- Where a telescoping handle's guide tube meets the handlebar, two screws hold the tube in a socket. This part sits inside the tube, takes both screws and guides a push rod between them.
- Guide tube: 22.9 mm bore, 2 mm wall. It ends 25 mm in front of the screws, which are the datum.
- Screws: M6 x 12, one from above and one from below on a common axis. Their heads seat 16.85 mm from the tube's axis.
- Push rod: 8 mm, on the tube's axis, sliding 11 mm. A clip on it, 12 mm across, must be stopped when the rod's spring pushes it forward.
- Each joint takes 100 N from the operator's hand.
- Two per lifter and 300 lifters a year make 600.
- Damp, with some dust.

- The tube's 2 mm wall would give an M6 screw only two turns of thread, and a loose nut inside could not be held. A plug tapped right across serves both screws. It is turned from 6061 bar, which is strong enough for 100 N.
- Outside it is 22.7 mm, a sliding fit in the tube.
- The screws end 16.85 - 12 = 4.85 mm from the axis. That gives 6.5 mm of thread each, and the tips stay 0.75 mm outside the rod's 8.2 mm bore, so they can't pinch the rod.
- It is 30 mm long with the thread in the middle, so it ends 10 mm inside the tube's front end. Over that length, 0.2 mm of play lets the rod tip by 0.4 degrees at most.
- The flat rear face stops the rod's clip, which saves a separate stop.

CAD program (build123d, mm):

```python
"""Guide plug."""

from build123d import *

M6 = (6, 1)
EDGE = 0.5  # chamfer of turned pieces
PIPE_D, PIPE_WALL = 26.9, 2  # guide tube
PLUG_L = 30
PUSH_BORE = 8.2
Y = Vector(0, 1, 0)
UP = (Align.CENTER, Align.CENTER, Align.MIN)


def on(at, way, x=None):
    """A place whose z axis points along way."""
    return Plane(Vector(at), x_dir=x, z_dir=way).location


def drill(at, way, d, deep, point=False):
    """A hole in the piece being built; a blind one ends in the drill's point."""
    with Locations(on(at, way)):
        Cylinder(d / 2, deep, align=UP, mode=Mode.SUBTRACT)
        if point:
            with Locations((0, 0, deep)):
                Cone(d / 2, 0, 0.3 * d, align=UP, mode=Mode.SUBTRACT)


def end_rims(builder):
    """The round edges at both ends of a turned piece."""
    rims = builder.edges().filter_by(GeomType.CIRCLE).group_by(Axis.Z)
    return rims[0] + rims[-1]


def ring_section(d, bore, plane=Plane.XY):
    with BuildSketch(plane) as outline:
        Circle(d / 2)
        Circle(bore / 2, mode=Mode.SUBTRACT)
    return outline.sketch


with BuildPart() as plug:
    extrude(ring_section(PIPE_D - 2 * PIPE_WALL - 0.2, PUSH_BORE), PLUG_L / 2, both=True)
    chamfer(end_rims(plug), EDGE)
    drill((0, -PIPE_D, 0), Y, M6[0], 2 * PIPE_D)

result = plug.part
```
